Three joints in a jack's pump linkage use the same pin. Each is a stack of parts 16.9 mm thick with 7.2 mm holes, and has to turn freely.

- The hardest-worked joint has a plunger eye, 11 mm wide, between two lever cheeks 2.66 mm thick and 11.6 mm apart. The eye pushes with up to 6 kN at each stroke.
- The jack's shell stands 10 mm beyond one side of the stack; the other side is open, and the pin goes in from there.
- It must stay in place in use, yet come out for service with hand tools.
- Mud and rain reach the joints.
- 150,000 pins a year.

Bending decides this pin. With 6 kN spread over the eye and carried at the middles of the cheeks, the moment is about 13.1 N m. On a 7 mm shank that is 390 MPa. Mild steel would bend, so the pin is 23MnB4 bolt steel, quenched and tempered to 38 HRC.

At this quantity it is cold headed, with an 11.5 mm head 2 mm thick on the open side. The other end takes a bought E-clip, which comes off with a screwdriver. Its 6 mm groove is rolled rather than cut, and lies 0.5 mm beyond the stack. There it gives end play and takes no part in the bending.

The shank is 20.1 mm long, so it stands 3.2 mm out of the stack, well short of the shell. A chamfer helps it through the holes.

CAD program (CadQuery, mm):

```python
"""Pivot pin."""

import cadquery as cq

HEAD_T = 2
PIN_D = 7
PIN_HEAD_D = 11.5
CLIP_GROOVE = 6
SOCKET_T = 2.66
SOCKET_GAP = 11.6
GRIP = SOCKET_GAP + 2 * SOCKET_T


def half_section(profile):
    """The sketch of a round piece from its (diameter, z) corners."""
    return cq.Workplane("XZ").polyline([(d / 2, z) for d, z in profile]).close()


def ring(inner, outer, height):
    return cq.Workplane("XY").circle(outer / 2).circle(inner / 2).extrude(height)


def headed(d, length, head_d):
    """A flat head on z = 0 with its chamfered shank below."""
    return [(0, HEAD_T), (head_d - 1.6, HEAD_T), (head_d, HEAD_T - 0.8), (head_d, 0), (d, 0), (d, 0.5 - length), (d - 1, -length), (0, -length)]


PIN_L, PIN_GROOVE_Z = GRIP + 3.2, -GRIP - 0.5
PIN = headed(PIN_D, PIN_L, PIN_HEAD_D)

pin = half_section(PIN).revolve(360, (0, 0, 0), (0, 1, 0))
# for an E-clip, DIN 6799
pin = pin.cut(ring(CLIP_GROOVE, PIN_HEAD_D, 0.75).translate((0, 0, PIN_GROOVE_Z - 0.75)))

result = pin
```
